A hybrid stepper rotor is built from six steel cores, each 12 mm long, in pairs with a ring magnet between them. We want one sheet for all six: 4.3 million a year.

The sheet runs in a stator bore of 35.15 mm with 0.075 mm of air. The stator's teeth have a pitch of 7.2 degrees, and the rotor needs 50 to match. The two cores of a pair must stand half a tooth pitch apart.

The shaft's seat is 13.97 mm, with one straight keyway 3 mm wide whose floor is 5.6 mm from the axis. The cores slide on and are bonded to the shaft, with all keys against one flank. The magnet covers the core's face from 14.2 to 32 mm diameter. Cores are bonded in a nest with pins, and it must be impossible to load a sheet the wrong way up. The whole rotor gives 3 N m, starts and stops all day, and reaches 100 °C.

The half-pitch offset comes from the key. A tooth in the bore stands a quarter pitch, 1.8 degrees, off the rim's teeth. Turn a core over and it stands 1.8 degrees off the other way, so the pair lies 3.6 degrees apart on one straight keyway. One die makes every sheet.

The material is 0.5 mm M400-50A from a progressive die. The rim is stamped with stock and ground on the built rotor to 35 mm, because the air gap is too small for stamped edges. The tooth gaps are 1.3 mm wide and 1.1 mm deep.

The key is 2.96 mm wide and ends 0.2 mm above the keyway's floor; small reliefs at its roots keep the corners clear of the shaft. Four 6 mm holes lighten the sheet and take the nest's pins. They are turned 30 degrees from the key, so a flipped sheet doesn't fit if the nest holds the key too. Pins alone would take a flipped sheet that is turned by 30 degrees, so the nest must also have a post in the bore, with a 3 mm keyway like the shaft's. The holes cost 113 mm² of the face against the magnet.

The part in CadQuery (millimetres):

```python
"""Rotor lamination."""

import math
import cadquery as cq

SHEET = 0.5
ROTOR_D = 35
ROTOR_TEETH = 50
TOOTH_STEP = 360 / ROTOR_TEETH
TOOTH_GAP = 1.3
TOOTH_DEPTH = 1.1
CORE_BORE = 14
KEY_W, KEY_TIP, KEY_RELIEF, KEY_OFFSET = 2.96, 5.8, 0.8, TOOTH_STEP / 4
CORE_HOLE, CORE_HOLE_AT, CORE_HOLE_TURN = 6, 11.6, 30  # they lighten the core; with the key held, they fit the nest's pins one way up only
KEY_ROOTS = [(side * KEY_W / 2, math.sqrt(CORE_BORE ** 2 - KEY_W ** 2) / 2) for side in (-1, 1)]

key = (
    cq.Workplane("XY")
    .box(KEY_W, KEY_W, SHEET, centered=(True, False, False))
    .edges("|Z")
    .fillet(SHEET / 2)
    .translate((0, KEY_TIP, 0))
)

sheet = (
    cq.Workplane("XY")
    .circle(ROTOR_D / 2)
    .circle(CORE_BORE / 2)
    .extrude(SHEET)
    .polarArray(ROTOR_D / 2, KEY_OFFSET, 360, ROTOR_TEETH)
    .slot2D(2 * TOOTH_DEPTH, TOOTH_GAP)
    .cutBlind(SHEET)
    .union(key)
    .pushPoints(KEY_ROOTS)
    .circle(KEY_RELIEF / 2)
    .cutBlind(SHEET)
    .polarArray(CORE_HOLE_AT, CORE_HOLE_TURN, 360, 4)
    .circle(CORE_HOLE / 2)
    .cutBlind(SHEET)
)

result = sheet
```
